A robot's wheel has a foam-filled tyre, 235 × 142 mm, whose two beads have a 148 mm bore and are 4.5 mm thick; each should be squeezed to 4 mm between this part and a flat steel disc. The inner faces of the two discs lie 68 mm either side of the tyre's middle, each disc has six 4.5 mm holes on a 132 mm circle, and a hub of 118 mm diameter fills the centre without touching. The wheel bears up to 1.1 kN on bumps and 40 N m of drive torque, all of which enters through the outer disc; it runs in mud and water, light weight is wanted because the wheel is unsprung, and 240 are built a year.

Clamped beads need no high flanges to hold them, so the rim can be one ring, 136 mm long, turned from aluminium tube.

At each end a seat of 148 mm diameter and 4 mm width takes the bead. Behind it a rib of 154 mm stops the bead, so the disc squeezes it by 0.5 mm and then lands on metal. To fit the tyre, one bead must stretch by 6 mm in diameter over these ribs.

The bore is 119 mm, 0.5 mm clear of the hub. The end flanges are 14 mm deep, which takes M4 threads of 8.5 mm and their drill points. Full torque puts only 40/0.066/6 = 101 N on each screw. A bump asks more of those at the outer disc: 1100/6 = 183 N across each and, as the load stands 68 mm from that disc, a pull of up to 1100 × 0.068/(3 × 0.066) = 378 N. Tightened to 2.5 kN each, the six grip the disc with 0.15 × 6 × 2500 = 2250 N, more than the 1100 + 606 = 1706 N of bump and torque together.

Between the flanges nothing is fastened, so the wall is cut down to 3 mm. Left at 154 mm, that middle would weigh 2.2 kg; now it weighs about 0.34 kg.

The model, in FreeCAD:

```python
"""Rim."""

import math
import FreeCAD as App
import Part
from FreeCAD import Vector


def sin(angle):
    return math.sin(math.radians(angle))


def cos(angle):
    return math.cos(math.radians(angle))


def tan(angle):
    return math.tan(math.radians(angle))


def polar(r, angle):
    return r * cos(angle), r * sin(angle)


def circle_of(r, count, start=0):
    return [polar(r, start + 360 * k / count) for k in range(count)]


PITCH = {3: 0.5, 4: 0.7, 5: 0.8, 6: 1, 8: 1.25}
TAP_DRILL = {3: 2.5, 4: 3.3, 5: 4.2, 6: 5, 8: 6.8}
EDGE = 0.5
TYRE_W = 142
DISC_T = 3
RIM_SCREW_R = 66
WHEEL_TAP = 8.5
RIM_HALF = TYRE_W / 2 - DISC_T
RIM_BORE, RIM_WAIST_D = 119, 125
BEAD_D = 148
RIB_D = 154
RIM_FLANGE = 14
BEAD_W = 4


def contour(z, steps, edge=EDGE, bore=False):
    """Points (r, z) of a turned face that starts at z; steps are (diameter, end). Its exposed corners are chamfered."""
    way, points = -1 if bore else 1, []
    for k, (d, end) in enumerate(steps):
        ends = []
        for other in (k - 1, k + 1):
            rise = way * (d - steps[other][0]) / 2 if 0 <= other < len(steps) else 9
            ends.append(min(edge, 0.4 * (end - z), rise if rise < 0.35 else 0.5 * rise) if rise > 0 and d else 0)
        a, b = ends
        lead_a, lead_b = [edge if 0 < size < 0.1 else size for size in ends]
        points += [(d / 2 - way * a, z), (d / 2, z + lead_a), (d / 2, end - lead_b), (d / 2 - way * b, end)]
        z = end
    return list(dict.fromkeys((round(r, 4), round(z, 4)) for r, z in points))


def turned(points):
    """Solid of revolution about Z from a closed profile of (r, z) points."""
    profile = [Vector(r, 0, z) for r, z in points]
    face = Part.Face(Part.makePolygon(profile + profile[:1]))
    return face.revolve(Vector(0, 0, 0), Vector(0, 0, 1), 360)


def half_section(outside, bore):
    return outside + bore[::-1]


def groove_section(root, mouth, start, width):
    return [(root / 2, start), (mouth / 2, start), (mouth / 2, start + width), (root / 2, start + width)]


def drill_depth(thread, depth):
    return depth + 2.5 * PITCH[thread]


def tapped(thread, depth):
    """Blind tapped hole, with the drill's run-out, below the origin."""
    core, deep = TAP_DRILL[thread] / 2, drill_depth(thread, depth)
    points = [(0, 0), (thread / 2, 0), (thread / 2, -depth), (core, -depth), (core, -deep), (0, -deep - core / tan(59))]
    return turned(points)


RIM_SCREWS = circle_of(RIM_SCREW_R, 6)
RIM_OUTSIDE = contour(-RIM_HALF, [(BEAD_D, BEAD_W - RIM_HALF), (RIB_D, RIM_HALF - BEAD_W), (BEAD_D, RIM_HALF)], 0.8)
RIM_INSIDE = contour(-RIM_HALF, [(RIM_BORE, RIM_HALF)], 1, bore=True)
RIM_WAIST = (RIM_WAIST_D, RIB_D, RIM_FLANGE - RIM_HALF, 2 * (RIM_HALF - RIM_FLANGE))

rim = turned(half_section(RIM_OUTSIDE, RIM_INSIDE))
rim = rim.cut(turned(groove_section(*RIM_WAIST)))

hole = tapped(4, WHEEL_TAP)
ends = [
    App.Placement(Vector(0, 0, RIM_HALF), App.Rotation()),
    App.Placement(Vector(0, 0, -RIM_HALF), App.Rotation(Vector(1, 0, 0), 180)),
]
holes = []
for end in ends:
    for x, y in RIM_SCREWS:
        place = end * App.Placement(Vector(x, y, 0), App.Rotation())
        holes.append(hole.transformed(place.toMatrix()))
rim = rim.cut(holes)

result = rim.removeSplitter()
Part.show(result)
```
